In a tracked carrier, a coil spring lets the front idler recoil from stones, and this part is the fixed seat at the spring's rear end. Measured rearward from the spring's end face on its axis, a 12 mm bulkhead starts at 20 mm and has a 50 mm hole on the axis; two M10 bolts come through it, 50 mm above and below the axis. The spring is of 25 mm wire, 85 mm inside and 135 mm outside, and presses with 17.2 kN at rest and 34 kN at full recoil. An M20 rod along the axis holds the preload by a lock nut, 30 mm across flats and 24 mm high, which bears on this part and is turned by a socket from the rear; the rod slides forward and back as the spring works. Mud and water reach it, and 400 are needed a year.

The seat has to centre the spring, carry 34 kN into the bulkhead and give the nut a place that doesn't hold the seat off that bulkhead. It is round, so I turn it from a sawn slug of S355 and zinc plate it.

The flange is 135 mm across, to back the whole coil, and fills the 20 mm to the bulkhead. A spigot of 83 mm enters the spring with 1 mm of play all round. It is 30 mm long, more than the 25 mm wire, so the end coil can't climb off, and a 4 mm chamfer leads the spring on.

From the rear I sink a recess 44 mm wide and 14 mm deep for the nut and its socket. The nut's other 10 mm stands in the bulkhead's hole. Below the recess, 6 mm of flange and the 30 mm spigot remain under the nut. The bore is 21 mm, so the M20 rod slides freely. The two M10 holes are tapped through the full flange.

The part in CadQuery (millimetres):

```python
"""Spring seat. The rear one; its recess takes the stop nut and a socket.

z = 0 is the spring's end face and z points forward, into the spring; the bulkhead starts at z = -20.
"""

import cadquery as cq

SPRING_D = 135
SEAT_T, SEAT_SPIGOT, SEAT_RECESS, SEAT_BORE, SEAT_PCD = 20, (83, 30), (44, 14), 21, 100

spigot, long = SEAT_SPIGOT
flange = cq.Workplane("XY").circle(SPRING_D / 2).extrude(-SEAT_T).faces("|Z").edges().chamfer(1)
nose = cq.Workplane("XY").circle(spigot / 2).extrude(long).faces(">Z").edges().chamfer(4)

result = (
    flange.union(nose)
    .faces("<Z")
    .workplane(origin=(0, 0, 0))
    .cboreHole(SEAT_BORE, *SEAT_RECESS)
    .faces("<Z")
    .workplane(origin=(0, 0, 0))
    .polarArray(SEAT_PCD / 2, 90, 360, 2)
    .hole(10)
)
```
